A switchgear cabinet of about 50 kg hangs under a steel beam of a cart. This part closes it above and carries it. Lengths run along the beam from the cabinet's middle.

- The beam's underside is flat, with four M8 threads: at ±423 along, and at −119.5 and +134.5 across, from the middle of the cabinet's depth.
- The cabinet's end walls have their outer faces at ±400. It is 329 mm deep. Walls and front rim are welded to this part.
- Free length under the beam: from −442 to +448.
- The bolts are tightened from below, beside the cabinet.
- Jolts of three times the weight: 1.5 kN in all.
- Dust and splashes must stay out.

Quantity: 30 a year.

Roof and hangers can be one flat plate: it runs out past the end walls, and the overhangs take the bolts. That saves brackets and leaves no bolt hole inside the sealed space.

The plate is 329 x 874 mm, so each ear is 37 mm long, with its bolts 23 mm outside the wall, where a socket reaches them. Both ends stay inside the free length. The four holes are 10 mm for M8, 1 mm clear all round, since the cabinet is welded and the beam's threads cannot move.

I use 6 mm S235, cut by laser, with 8 mm corners. In a jolt each ear takes 750 N at 23 mm: 17 N m on 1,974 mm³, or 9 MPa. Strength would allow less; the extra thickness helps the plate stay flat while the walls are welded to it, so that it lies snug under the beam.

The model, in FreeCAD:

```python
"""Cabinet roof. Its ears are bolted under the beam.

Seen from above, the origin is the cart's middle: the cabinet's middle lies at x = 879.5, y = -1430.
x runs across, toward the cabinet's front, and y along the beam; z = 0 is halfway through the plate.
"""

import FreeCAD as App
import Part
from FreeCAD import Vector

THIN = 6
HEAVY = 25
CABINET_XS = (715, 1044)
CABINET_Y = -1430
CABINET_L = 800
CABINET_EAR, CABINET_BOLTS = 37, [(x, CABINET_Y + side * (CABINET_L / 2 + 23)) for x in (760, 1014) for side in (-1, 1)]


def holes(shape, d, *at):
    """Holes through a plate."""
    return shape.cut([Part.makeCylinder(d / 2, 2 * HEAVY, Vector(x, y, -HEAVY)) for x, y in at])


def rounded(width, length, radius, start, end, at=(0, 0)):
    corner = Vector(at[0] - width / 2, at[1] - length / 2, start)
    box = Part.makeBox(width, length, end - start, corner)
    upright = [e for e in box.Edges if e.BoundBox.ZLength > (end - start) / 2]
    return box.makeFillet(radius, upright)


roof = rounded(CABINET_XS[1] - CABINET_XS[0], CABINET_L + 2 * CABINET_EAR, 8, -THIN / 2, THIN / 2, (sum(CABINET_XS) / 2, CABINET_Y))
roof = holes(roof, 10, *CABINET_BOLTS)

result = roof
Part.show(result)
```
